This part turns the rear lifting shaft of a robot that raises 600 kg. A push rod pulls and pushes it through 44 degrees, twice for every rack, for years.

The shaft is a hexagon, 36 mm across flats. Take its axis as datum, with one flat facing 90 degrees. That flat has a locating hole, 5.5 mm across and 5 mm deep, at the lever's mid-plane. The rod's pin stands 80 mm from the axis at 292.9 degrees, anticlockwise. The pin is 20 mm across, must sit fixed in your part, and has 20 mm from its head to its journal. The rod is 15 mm thick and runs on the pin 1.7 mm beside your part, with up to 6.4 kN.

The chassis floor lies 107 mm below the axis. One per robot, 1,200 a year.

At the shaft 6.4 kN on 80 mm makes 512 N m. A key in a round shaft would carry that on one narrow flank; the hexagon shares it among six flats, so I broach the bore to fit, with 0.06 mm of play.

The blank is laser cut from S355 plate ground to 20 mm, the length of the pin's seat. The pin hole is reamed for a press fit, with a small lead-in on both faces.

The hub has a radius of 33 mm, which leaves 12 mm of steel outside the hexagon's corners. Bending across the hub comes to about 47 MPa. The outline tapers to a 19 mm radius round the pin, so the tip reaches 99 mm and passes 8 mm above the floor.

A tapped hole through the hub, over the 90 degree flat, takes a dog-point set screw. It enters the shaft's hole and keeps the lever in its place along the shaft. Zinc plating protects it.

CAD program (OpenSCAD, mm):

```openscad
// Drive lever.

$fn = 96;

STROKE = 60;
ARM = 80;
ARM_ANGLE = -asin(STROKE / 2 / ARM);
SHAFT_X = 105;
SHAFT_Z = 135;
SHAFT_AF = 36;
CRANK_AT = [248, 115];
LEVER_T = 20;
EYE_R = 19;
HUB_R = 33;
PIN_D = 20;
LEAD_IN = 0.5;
CRANK_SPAN = norm([SHAFT_X, SHAFT_Z] - CRANK_AT);
ROD = sqrt(pow(CRANK_SPAN, 2) - pow(ARM * cos(ARM_ANGLE), 2));
CRANK_ANGLE = atan2(SHAFT_Z - CRANK_AT[1], SHAFT_X - CRANK_AT[0]) + acos(ROD / CRANK_SPAN);
DRIVE_LEVER_ANGLE = CRANK_ANGLE + 90;
HEX_PLAY = 0.06;
SET_SCREW = 8;
eps = 0.01;

function polar(radius, angle) = [radius * cos(angle), radius * sin(angle)];

// Two circles joined by their tangents.
module lobe(a, ra, b, rb) {
    hull() {
        translate(a) circle(r = ra);
        translate(b) circle(r = rb);
    }
}

// A reamed hole through a flat piece, with a lead-in on each face.
module eye(at, d, thick) {
    translate(at) {
        translate([0, 0, -eps])
            cylinder(d = d, h = thick + 2 * eps);
        translate([0, 0, -eps])
            cylinder(r1 = d / 2 + LEAD_IN + eps, r2 = d / 2, h = LEAD_IN + eps);
        translate([0, 0, thick - LEAD_IN])
            cylinder(r1 = d / 2, r2 = d / 2 + LEAD_IN + eps, h = LEAD_IN + eps);
    }
}

module drive_lever() {
    tip = polar(ARM, DRIVE_LEVER_ANGLE);

    difference() {
        linear_extrude(LEVER_T)
            lobe([0, 0], HUB_R, tip, EYE_R);

        // hexagon for the shaft
        translate([0, 0, -eps])
            linear_extrude(LEVER_T + 2 * eps)
                circle(r = (SHAFT_AF + HEX_PLAY) / 2 / cos(30), $fn = 6);

        eye(tip, PIN_D, LEVER_T);

        // set screw, from the rim into the hexagon
        translate([0, HUB_R + 1, LEVER_T / 2])
            rotate([90, 0, 0])
                cylinder(d = SET_SCREW, h = HUB_R - 12);
    }
}

drive_lever();
```
